This part stores and releases the shot of a toy air pistol: drawn back by hand, held, let go. x runs back from the muzzle, y up from the bore axis, mm.
- Cylinder: 20 across at x 50, 21 at x 102; a 2 mm pad on its floor stops the part at x 52.
- Seal: O-ring 15 x 3, soft. Air must get past it on the way back, as a dart may block the front.
- Spring: 13 inside, 15 outside, from the piston to a seat at x 114.5; 6.6 N at rest, 18 N cocked.
- The seat has a slot 4 wide, y -5.2 to 6.4.
- Catch: x 117.3 to 120.3, rides at y 3, can drop 2.2; the slot round the rod is 4.2 wide.
- Pulling blade: 3.2 wide, tip at y 3.3, rear face at x 142; travels 37, the first 2 free.
- 50,000 a year; runs greased.

It slides in ABS and takes a blow at every shot, so I choose acetal, injection moulded. The mould parts along the rod, and a slide hollows the piston's front.

The piston is 19.7 mm across. Its groove is 3.9 mm wide for a 3 mm ring, so the ring can shift. Two 2.5 mm slots run under it from the front and end 0.3 mm short of the rear land. Drawn back, the ring sits forward and air passes beneath; in the shot it sits on the rear land and seals.

The rod is 3.6 x 8 mm. Its notch is 2.2 mm deep and placed to hold after 33.8 mm, while the blade pulls 35, so the catch has 1.2 mm in hand. At the notch 20.9 mm² remain, and 18 N with its 4 mm offset gives about 4.4 MPa.

A hook rises 3.2 mm above the rod for the blade. Two fins, 11 mm across, centre the coils and meet the seat after 35.8 mm, as the end stop.

The part in build123d (millimetres):

```python
"""Plunger. Piston and rod. The catch drops into the notch, and the pulling blade draws the hook.
The ring is the intake valve: in cocking it leaves the rear land and air passes under it, and in the shot it seals on that land."""

import math
from build123d import *

DRAFT = 2
SIDES = (1, -1)
STROKE = 35
CATCH_DROP = 2.2
OVERTRAVEL, PLUNGER_TRAVEL = 1.2, STROKE + 0.8  # the notch passes the catch by this much; the pulling blade stops before the fins meet the seat
CYLINDER_FLOOR = 50
PAD_T = 2
PISTON_X, PISTON_R, GROOVE_R, PISTON_LAND, GROOVE_L = CYLINDER_FLOOR + PAD_T, 9.85, 7.4, 1.9, 3.9
INTAKE_W, INTAKE_R, INTAKE_END = 2.5, 6.8, 0.3  # two slots under the ring: their width, their floor, and how far short of the rear land they end
PISTON_BACK = PISTON_X + 2 * PISTON_LAND + GROOVE_L
ROD_LOW, ROD_TOP, ROD_W, HOOK_TOP, HOOK_L, ROD_FIN_W = -5, 3, 1.8, 6.2, 6, 5.5
SEAT_X = 114.5
CATCH_X = 117.3
CATCH_T = 3
BLADE_X1 = 144


def rect(x0, x1, y0, y1):
    return [(x0, y0), (x1, y0), (x1, y1), (x0, y1)]


def facet_plane(facet, inside):
    """The plane of a facet, its normal pointing away from the point inside."""
    a, b, c = map(Vector, facet)
    normal = (b - a).cross(c - a).normalized()
    return Plane(a, z_dir=normal if normal.dot(a - Vector(inside)) > 0 else -normal)


def sketch(outline, inset=0):
    """The face of an outline, its edges moved inward by inset."""
    if sum(a[0] * b[1] - b[0] * a[1] for a, b in zip(outline, [*outline[1:], outline[0]])) < 0:
        outline = outline[::-1]
    points, corners = [Vector(p[:2]) for p in outline], []
    for k, point in enumerate(points):
        a, b = (point - points[k - 1]).normalized(), (points[(k + 1) % len(points)] - point).normalized()
        place = point + Vector(-a.Y - b.Y, a.X + b.X) * (inset / (1 + a.dot(b)))
        corners.append((place, outline[k][2] - inset * math.copysign(1, a.cross(b).Z) if len(outline[k]) > 2 else 0))
    with BuildSketch() as shape:
        Polygon(*(place for place, _ in corners), align=None)
        for place, radius in corners:
            if radius > 0.75:
                fillet(shape.vertices().sort_by_distance(place)[0], radius)
    return shape.face()


def pad(outline, base, top, wall=0, facets=(), rounds=(), taper=DRAFT):
    """An outline extruded from base to top with draft, cut by facets, and rounded at the edges (near this point, radius).
    With wall: the room inside it, open at the base."""
    way = math.copysign(1, top - base)
    face = Pos(0, 0, base) * sketch(outline, wall)
    with BuildPart() as part:
        extrude(face, amount=abs(top - base) - wall, dir=(0, 0, way))
        if taper:
            draft([f for f in part.faces() if abs(f.normal_at().Z) < 0.5], Plane((0, 0, base), z_dir=(0, 0, way)), taper)
        for near, radius in rounds:
            fillet(part.edges().sort_by_distance(near)[0], radius - wall)
        for facet in facets:
            split(bisect_by=facet_plane(facet, face.center()).offset(-wall), keep=Keep.BOTTOM)
    return part.solid()


def turned(profile):
    """A profile of (x, radius) revolved about X."""
    return Solid.revolve(sketch(profile), 360, Axis.X)


def piston_hollow(length):
    return turned([(PISTON_BACK - 2, 0), (PISTON_BACK - 2, 5), (PISTON_X, 5.3), (PISTON_X - length, 5.3), (PISTON_X - length, 0)])


groove, notch, hook = PISTON_X + PISTON_LAND, CATCH_X + CATCH_T - STROKE + OVERTRAVEL, BLADE_X1 + 0.05
floor, ramp = ROD_TOP - CATCH_DROP, CATCH_X - PLUNGER_TRAVEL - 0.2
outline = [(PISTON_BACK - 1, ROD_LOW), (hook + HOOK_L, ROD_LOW), (hook + HOOK_L, ROD_TOP), (hook + 3, HOOK_TOP), (hook, HOOK_TOP), (hook, ROD_TOP),
           (notch, ROD_TOP), (notch, floor), (ramp, floor), (ramp - 2.4, ROD_TOP), (PISTON_BACK - 1, ROD_TOP)]
with BuildPart() as part:
    add(turned([(PISTON_X, 0), (PISTON_X + 0.2, PISTON_R), (groove - 0.05, PISTON_R), (groove + 0.05, GROOVE_R), (groove + GROOVE_L - 0.05, GROOVE_R),
                (groove + GROOVE_L + 0.05, PISTON_R), (PISTON_BACK - 0.1, PISTON_R), (PISTON_BACK + 0.2, 0)]))
    add(pad(outline, -ROD_W, ROD_W, taper=0))
    for side in (1, -1):  # fins centre the spring, and stop the stroke at the seat
        add(pad(rect(PISTON_BACK - 1, SEAT_X - PLUNGER_TRAVEL, -2, 0), 0, side * ROD_FIN_W, taper=1))
    intake = rect(PISTON_X - 1, groove + GROOVE_L - INTAKE_END, -INTAKE_W / 2, INTAKE_W / 2)
    add([pad(intake, side * INTAKE_R, side * (PISTON_R + 1), taper=-1) for side in SIDES], mode=Mode.SUBTRACT)
    add(piston_hollow(1), mode=Mode.SUBTRACT)

result = part.part
```
